- Two of these close round the cells of a garden robot's battery and are never opened again. 40,000 a year.
- Contents: five cells, at most 18.6 × 65 mm, side by side at a pitch of 19, with 0.2 mm nickel strips on their ends. Flat insulated strips, 0.3 mm thick, lead from these to the protection board; one passes between the cells and the floor of one half, and others pass between the cells' ends and the long walls. Beside the row, a protection board of 16 × 56 × 3 lies in the middle plane.
- A pair of 1.8 mm leads comes out in the middle of the end beside the board.
- The finished pack goes into a bay of 121 × 70.5 × 24.4 mm; a 3 mm foam pad takes up the spare height.
- The cells weigh 225 g and must not rattle when the machine bumps.
- The case must go out by itself after a flame (UL 94 V-0).
- Tooling money is short.

Short tooling money suggests one mould for both halves. The half is therefore made to fit its own twin turned over: one long side has a 1 mm lip, and the other the matching step. Injection moulded PC-ABS in a V-0 grade meets the flame rule, and the two rims are welded by ultrasound. Flat rims would have no bead to melt, so a pointed one, 0.5 mm wide and 0.4 high, stands on the 0.9 mm of rim outside the lip, all along the lip. It meets the middle of the twin's rim, which is 0.8 mm wide beside its step, and melts away as the case closes. The twin's bead serves the other side.

Outside it measures 120 × 69.8 × 11.2 mm, so the pair is 22.4 high and the foam is squeezed by about 1 mm. Walls are 1.6 mm. The inside is 66.6 mm wide at the rim, for 65.4 of cell and strips.

Two ribs along the floor have round saddles of 18.8 mm that hold each cell at its pitch, just clear of the floor. At the end, two more ribs are notched for the protection board and hold it from above and below when the case closes. Half of a 5.4 mm hole in the end wall lets the leads out. If its round also cut the end of the lip, that would overhang by 0.2 mm and catch in the mould; so lip and bead end square, 3 mm from the middle, just clear of the hole.

The case alone does not keep its contents from rattling. The cells have 0.2 mm of play in their saddles and 66.6 − 65.4 = 1.2 mm lengthways, and the board can slide 5.3 mm each way through its notches. So every saddle and notch, in both halves, gets a dab of neutral-cure silicone before the case is closed, kept off the rims so that they still weld. It is of the alkoxy kind, as the oxime kind can crack polycarbonate. It sets by the damp of the air, which comes in only at the lead hole, so each pack lies until the silicone is firm before it goes into a machine.

The model, in build123d:

```python
"""Battery half."""

import copy
import math
from build123d import *

def tan(degrees):
    return math.tan(math.radians(degrees))


def peg(d, root, tip, draft=1.0):
    """A round boss or core pin, d across at its tip and wider toward its root."""
    radii = [d / 2 + abs(tip - root) * tan(draft), d / 2][:: 1 if tip > root else -1]
    floor = Plane.XY.offset(min(root, tip))
    return Solid.make_cone(*radii, abs(tip - root), floor) if draft else Solid.make_cylinder(d / 2, abs(tip - root), floor)


def rod(d, z0, z1):
    return peg(d, z0, z1, 0)


def frame(x0, x1, y0, y1, r, z, grow=0.0):
    """A level rectangle with round corners, grown all round."""
    face = Face.make_rect(x1 - x0 + 2 * grow, y1 - y0 + 2 * grow, Plane(((x0 + x1) / 2, (y0 + y1) / 2, z)))
    return (face.fillet_2d(max(r + grow, 0.2), face.vertices()) if r else face).outer_wire()


def pad(x0, x1, y0, y1, r, root, tip, draft=1.0, grow=0.0):
    """A block with these sizes at its root, and narrower toward its tip."""
    return Solid.make_loft([frame(x0, x1, y0, y1, r, root, grow), frame(x0, x1, y0, y1, r, tip, grow - abs(tip - root) * tan(draft))], True)


def rib(a, b, thick, root, tip, draft=0.6):
    run = Vector(*b) - Vector(*a)
    return pad(0, run.length, -thick / 2, thick / 2, 0, root, tip, draft).moved(Pos(*a) * Rot(0, 0, math.degrees(math.atan2(run.Y, run.X))))


def put(shape, *places, mode=Mode.ADD):
    """Adds or cuts a feature at each of the places."""
    add([copy.deepcopy(shape).moved(p if isinstance(p, Location) else Pos(*p)) for p in places] or shape, mode=mode, clean=False)


def cut(shape, *places):
    put(shape, *places, mode=Mode.SUBTRACT)


def done(builder):
    return builder.part.clean().solid()


CELL_D = 18.6
CELL_PITCH = 19
CELL_X = -47
PACK, PACK_WALL, PACK_HALF, PACK_LIP = (-60, 60, -34.9, 34.9, 2.5), 1.6, 11.2, 1
GUARD_X, GUARD = 49, (16, 56, 3)  # the protection module
CELLS = [CELL_X + k * CELL_PITCH for k in range(5)]

with BuildPart() as half:
    put(pad(*PACK, 0, -PACK_HALF))
    cut(pad(*PACK, 0, PACK_WALL - PACK_HALF, 1, -PACK_WALL))
    for y in (-20, 20):  # cells and board are bonded into these ribs with silicone
        cradle = rib((PACK[0] + 1, y), (CELLS[-1] + 10.5, y), 1.4, 1 - PACK_HALF, -4.5)
        put(cradle - [rod(CELL_D + 0.2, -2, 2).moved(Pos(x, y, 0) * Rot(90, 0, 0)) for x in CELLS])
        put(rib((CELLS[-1] + 9.6, y), (PACK[1] - 1, y), 1.5, 1 - PACK_HALF, -0.1) - pad(GUARD_X - GUARD[0] / 2 - 0.2, GUARD_X + GUARD[0] / 2 + 0.2, -30, 30, 0, 0, -GUARD[2] / 2, 3))
    lip = lambda tip, wide: pad(*PACK, 0, tip, 3, wide - PACK_WALL) - pad(*PACK, 0, tip, -3 if tip > 0 else 3, -PACK_WALL - 0.1 * (tip < 0))
    one_side = lambda start: Solid.make_box(140, 40, 4, Plane((-70, start, -2)))
    lipped = one_side(0.2) - Solid.make_box(20, 6, 6, Plane((PACK[1] - 5, -3, -3)))  # lip and bead end square beside the lead hole
    put(lip(PACK_LIP, 0.7) & lipped)  # a lip on one side and its step on the other locate the twin half
    bead = pad(*PACK, 0, 0.4, 30, -0.15) - pad(*PACK, 0, 0.4, -30, -0.65)
    put(bead & lipped)  # it melts away in the ultrasonic weld
    cut(lip(-PACK_LIP - 0.1, 0.8) & one_side(-40))
    cut(rod(5.4, -4, 1), Pos(PACK[1], 0, 0) * Rot(0, 90, 0))

result = done(half)
```
